A sensor beside the aisle is to see the end of a forklift's traverse frame go by. It needs an upright target that stands above the frame.

Datum is the top rear corner of the frame's end; forward and up are positive.
- Target: at least 200 mm long and 55 mm high, with its lower edge 70 to 80 mm up, parallel to the frame's end.
- The only place to fix it is a steel end stop, which covers 0 to 160 mm forward and 0 to 125 mm down. It can be welded to.
- An M10 hexagon bolt, 35 mm forward and 100 mm down, must still be reached with a socket.
- The aisle's racks pass 80 mm outside the stop, so the target must stay close to it.
- People may brush against it when the frame is low.
- 60 a year.

Target and fixing lie in parallel planes, so one flat plate does it and adds only its thickness toward the racks: 6 mm of the 80 mm.

The upper arm is the target, 240 x 65 mm, with its lower edge 75 mm up. A 70 mm wide upright joins it to a foot that laps the end stop over 70 x 65 mm, where it is welded. The upright runs behind the stop, which leaves the frame's top corner open.

The foot covers the M10 bolt, so it has a 30 mm hole there, enough for a socket on a 16 mm hexagon.

At 6 mm the plate weighs about 2 kg and stays stiff on its single fixing. Mild steel is laser-cut in one outline with no bends. The long edges are broken by 0.3 mm before painting, for people who brush past. Square corners would still meet them as points, with sharp 6 mm edges through the plate, so the five free outer corners are rounded to a 10 mm radius and the edges of the rounds are broken too. The sixth lies on the stop, where the weld runs round it. The target keeps its full 65 mm height over 220 mm.

The part in CadQuery (millimetres):

```python
"""Sensor plate."""

import cadquery as cq

RAIL_H = 65
EDGE_BREAK = 0.3  # cut edges that a hand meets are broken with a hand bevelling tool before painting

SENSOR_PLATE_T = 6

plate = (
    cq.Workplane("YZ")
    .polyline([(-90, -170), (70, -170), (70, -60), (-20, -60), (-20, 75), (150, 75), (150, 140), (-90, 140)])
    .close()
    .extrude(SENSOR_PLATE_T)
    .edges("|X and (<Z or >Z or >Y)")
    .fillet(10)  # free corners are round, for people who brush past
    .faces("<X or >X")
    .edges()
    .chamfer(EDGE_BREAK)
)

# clears the stop's bolt
bolt_clearance = (
    cq.Workplane("YZ")
    .center(35, -RAIL_H - 35)
    .circle(30 / 2)
    .extrude(SENSOR_PLATE_T)
)

result = plate.cut(bolt_clearance)
```
